This slider drives a microlitre syringe's plunger. It links a lead nut above to a metal clamp that grips the plunger's button. Datum: the plunger's axis and the clamp's top face, at zero volume.
- Two 3 mm ground rods, 8.5 mm either side, 4 mm ahead of the axis.
- Lead nut: axis 3.5 mm behind; spigot 8 mm across, 12 long; flange resting at height 78.5; two M2.5 screws 7.2 mm either side.
- Lead screw: 5 mm across, lead 10, efficiency 0.65, on the nut's axis. Its lower end stays at height 66 while the slider rises, so the body passes in front of it.
- Clamp: a tongue 10 mm wide and 12 high rises from 2.5 mm ahead to 0.5 mm behind the axis, with an M2.5 screw at height 3 and a 2.5 mm pin at 8.5 that stands 3 mm out of its front.
- Force up to 12 N, 60 mm stroke at 250 mm/s, no lubricant near samples.
- Room: 13 mm either side, 11 ahead, 12 behind; below height 61, only 5 behind.

Running dry on ground rods calls for acetal, and at 400 a year I mill it instead of making a mould.

The nut pushes 3.5 mm behind the plunger, so 12 N gives a tilting moment of 42 N mm. I put the two rod bearings far apart, in ears at heights 16.5 to 26.5 and 64.5 to 78.5. With 50 mm between their middles each takes under 1 N of that. The screw also twists the nut, with 12 x 10 / (2 pi x 0.65) = 29 N mm, and the rods, 17 mm apart, hold this with 1.7 N each. All the bores together then carry about 5 N. At a dry friction of 0.3 that brakes the slider with about 1.5 N, and it won't jam. The bores are 3.1 mm. Between the ears the body narrows to 10 mm.

Only the top block reaches back, 9.5 mm behind the axis, to hold the nut. It starts at 64.5, above the crowded zone. At the lower end a rebate 2 mm deep takes the clamp's tongue against a flat face, with a thread for its screw and a hole for its pin. On the way down the slider's end presses on the clamp's top face, and on the way up the pin pulls the clamp along, so the screw only has to hold the faces together.

The part in FreeCAD (millimetres):

```python
"""Plunger slider. It runs on the plunger rods; the button clamp lies against its lower end and in the rebate behind."""

import FreeCAD as App
import Part
from FreeCAD import Vector

BACK = Vector(0, 1, 0)
UP = Vector(0, 0, 1)
SIDES = (-1, 1)
LEAD_IN = 0.4
STOP_PIN_D = 2.5
NEEDLE_Y = -26
FACE_Y = -35.5
P_SCREW_Y = -22.5
NUT_D = 8
NUT_SCREWS = [(s * 7.2, P_SCREW_Y) for s in SIDES]
THIN_BORE = 3.1
P_RODS = [(s * 8.5, -30) for s in SIDES]
SLIDER_X = 5
SLIDER_BACK = -26.5
TIP_Z = (209.5, 217.5)
EAR_X = 12
EAR_Z = (234, 244)
NUT_Z = (282, 296)
NUT_BACK = -16.5
LAP_Y, LAP_TOP, LAP_SCREW, LAP_PIN = (-28.5, -25.5), 229.5, (0, 220.5), (0, 226)  # the button clamp is screwed and dowelled to the slider's back
SLIDER_AT = (0, NEEDLE_Y, TIP_Z[1])


def own(shape, origin):
    """Shifts the places above, which are given in the syringe head's coordinates, to the part's origin: here the brief's datum."""
    return shape.translated(-Vector(*origin))


def about(half, middle=0):
    return (middle - half, middle + half)


def size(span):
    return abs(span[1] - span[0])


def slab(xs, ys, zs):
    return Part.makeBox(size(xs), size(ys), size(zs), Vector(min(xs), min(ys), min(zs)))


def near(shape, points):
    """The edges from front to back at these points in x and z."""
    return [e for e in shape.Edges
            if any(abs(e.CenterOfMass.x - x) < 0.01 and abs(e.CenterOfMass.z - z) < 0.01 for x, z in points)]


def holes(shape, face, points, d, depth, sink=None):
    """Holes into the face that looks that way; sink: across a 90 degree countersink."""
    for p in points:
        top = Vector(*p)
        shape = shape.cut(Part.makeCylinder(d / 2, depth, top - face * depth, face))
        if sink:
            h = (sink - d) / 2
            shape = shape.cut(Part.makeCone(d / 2, sink / 2, h, top - face * h, face))
    return shape


def seats(shape, face, points, d, depth):
    """Reamed or bored holes with a lead-in."""
    return holes(shape, face, points, d, depth, sink=d + 2 * LEAD_IN)


def on_y(y, points):
    return [(x, y, z) for x, z in points]


def on_z(z, points):
    return [(x, y, z) for x, y in points]


def pair(half, middle):
    return [(middle[0] + s * half, middle[1]) for s in SIDES]


thick = (FACE_Y, SLIDER_BACK)
slider = slab(about(SLIDER_X), thick, (TIP_Z[1], NUT_Z[1]))
slider = slider.fuse(slab(about(EAR_X), thick, EAR_Z))
slider = slider.fuse(slab(about(EAR_X), thick, NUT_Z)).removeSplitter()
slider = slider.makeFillet(3.2, near(slider, [p for z in (*EAR_Z, NUT_Z[0]) for p in pair(SLIDER_X, (0, z))]))
slider = slider.cut(slab(about(SLIDER_X), (LAP_Y[0], SLIDER_BACK), (TIP_Z[1], LAP_TOP + 0.5)))
slider = slider.fuse(slab(about(EAR_X), (SLIDER_BACK, NUT_BACK), NUT_Z)).removeSplitter()
slider = holes(slider, UP, on_z(NUT_Z[1], P_RODS), THIN_BORE, NUT_Z[1] - LAP_TOP)
slider = seats(slider, UP, [(0, P_SCREW_Y, NUT_Z[1])], NUT_D, size(NUT_Z))
slider = holes(slider, UP, on_z(NUT_Z[1], NUT_SCREWS), 2.5, 8)
slider = holes(slider, BACK, on_y(LAP_Y[0], [LAP_SCREW]), 2.5, LAP_Y[0] - FACE_Y)
slider = seats(slider, BACK, on_y(LAP_Y[0], [LAP_PIN]), STOP_PIN_D, 4.5)

result = own(slider, SLIDER_AT)
Part.show(result)
```
